Technicians release a server power supply by pressing this piece sideways with a thumb, up to 25 N, against a steel spring. It sits on the spring's flat tongue, 0.8 mm thick, 13 wide and 14 long, with two 2.85 mm holes on its centreline, 3.5 and 10 mm from the end where the tongue enters. On the side away from the thumb a mains plug may stand 1.9 mm from the tongue's mid-plane, and nothing may touch it at rest; on the thumb's side there are 6.6 mm to the case's side face, and ahead of the tongue's entry 28 mm of length are free. It must be easy to spot, must not come off, and works beside mains in air up to 65 °C; we use 200,000 a year.

A bare steel tongue is sharp and hard to see, so I cover it with a moulding in dark red flame-retardant PC-ABS, 17 x 18.4 mm and 3.5 mm thick. Its back lies 1.6 mm from the tongue's mid-plane and its thumb's side 1.9 mm, which leaves 0.3 mm to the plug. With 1.9 mm on both sides there would be no gap, and a spring or moulding 0.1 mm out of place would touch the plug.

The tongue lies in a pocket open at the back, with 0.3 mm of play round it. Two 2.6 mm studs pass through its holes and are headed hot to 4.8 mm, so there are no screws to loosen. The heads are 1.2 mm high and flush with the back face, so they too are 0.3 mm clear of the plug. The thumb presses the pocket's floor straight onto the steel, so the plastic hardly bends.

On the thumb's side 53 shallow dimples give grip, and a flare 2.6 mm high near the case stops the thumb from slipping past. Dimples, studs and pocket all lie along the mould's pull, so it needs no slides.

CAD program (FreeCAD, mm):

```python
"""Thumb tab. The mouth of its pocket is the origin; the thumb presses on +x."""

import math

import FreeCAD as App
import Part
from FreeCAD import Vector

LEAF_T = 0.8
THUMB_L = 17
THUMB_H = 18.4
THUMB_T = 3.5
THUMB_BACK = 1.6  # from the tongue's mid-plane; the plug may stand at 1.9
THUMB_FLARE = 2.6
DIMPLE, DIMPLE_PITCH, DIMPLE_FIRST = 0.8, (1.5, 1.9), 5.6
TONGUE_W, TONGUE_L, TONGUE_PLAY = 13, 14, 0.3
STAKES = (3.5, 10)
STAKE_D = 2.6
STAKE_HEAD = (4.8, 1.2)

staked = True

m, edge, floor, (head, high) = THUMB_T - THUMB_BACK, 1.7, LEAF_T / 2, STAKE_HEAD

side = THUMB_H / 2 - 0.4
low, top = Vector(m - 1, 0, -side), Vector(m - 1, 0, side)
outline = Part.Wire([
    Part.Arc(low, Vector(m + THUMB_FLARE, 0, 0), top).toShape(),
    Part.LineSegment(top, low).toShape(),
])
flare = Part.Face(outline).extrude(Vector(0, -5, 0))
flare = flare.cut(Part.makeCylinder(4, THUMB_H, Vector(m + 4, -5, -THUMB_H / 2)))

dimples = [
    Part.makeCylinder(
        DIMPLE / 2,
        0.35,
        Vector(m, -DIMPLE_FIRST - i * DIMPLE_PITCH[0], (k - (7 - i % 2) / 2) * DIMPLE_PITCH[1]),
        Vector(-1, 0, 0),
    )
    for i in range(7)
    for k in range(8 - i % 2)
]

draft = Part.Face(Part.makePolygon([
    Vector(x, y, -THUMB_H)
    for x, y in [
        (floor, 0),
        (floor + THUMB_L, -0.3),
        (floor, 1),
        (floor - THUMB_L, -0.3),
        (floor, 0),
    ]
])).extrude(Vector(0, 0, 2 * THUMB_H))


def pocket_outline(x, r):
    """Outline of the pocket at x, open past the mouth, with corners of radius r."""
    y = -(TONGUE_L + TONGUE_PLAY - 0.5)
    z = TONGUE_W / 2 + TONGUE_PLAY - 0.5
    a = r * math.sqrt(0.5)
    p = [
        Vector(x, 1, -z - r),
        Vector(x, y, -z - r),
        Vector(x, y - r, -z),
        Vector(x, y - r, z),
        Vector(x, y, z + r),
        Vector(x, 1, z + r),
    ]
    return Part.Wire([
        Part.LineSegment(p[0], p[1]).toShape(),
        Part.Arc(p[1], Vector(x, y - a, -z - a), p[2]).toShape(),
        Part.LineSegment(p[2], p[3]).toShape(),
        Part.Arc(p[3], Vector(x, y - a, z + a), p[4]).toShape(),
        Part.LineSegment(p[4], p[5]).toShape(),
        Part.LineSegment(p[5], p[0]).toShape(),
    ])


# pocket for the leaf's tongue, and two studs that are headed hot over it
pocket = Part.makeLoft(
    [
        pocket_outline(floor, 0.5),
        pocket_outline(floor - THUMB_T, 0.5 + THUMB_T * math.tan(math.radians(1))),
    ],
    True,
    True,
)
stud_l = LEAF_T + (0 if staked else high * (head / STAKE_D) ** 2)
studs = [
    Part.makeCylinder(STAKE_D / 2, stud_l, Vector(floor, -y, 0), Vector(-1, 0, 0))
    for y in STAKES
]

tab = Part.makeBox(THUMB_T, THUMB_L, THUMB_H, Vector(-THUMB_BACK, -THUMB_L, -THUMB_H / 2))
# all edges but those around the mouth
tab = tab.makeFillet(edge, [e for e in tab.Edges if e.BoundBox.YMin < -THUMB_L / 2])
tab = tab.fuse(flare).cut(dimples).cut(draft).cut(pocket).multiFuse(studs)
if staked:
    heads = [
        Part.makeCylinder(head / 2, high, Vector(floor - LEAF_T, -y, 0), Vector(-1, 0, 0))
        for y in STAKES
    ]
    tab = tab.multiFuse(heads)

result = tab.removeSplitter()
Part.show(result)
```
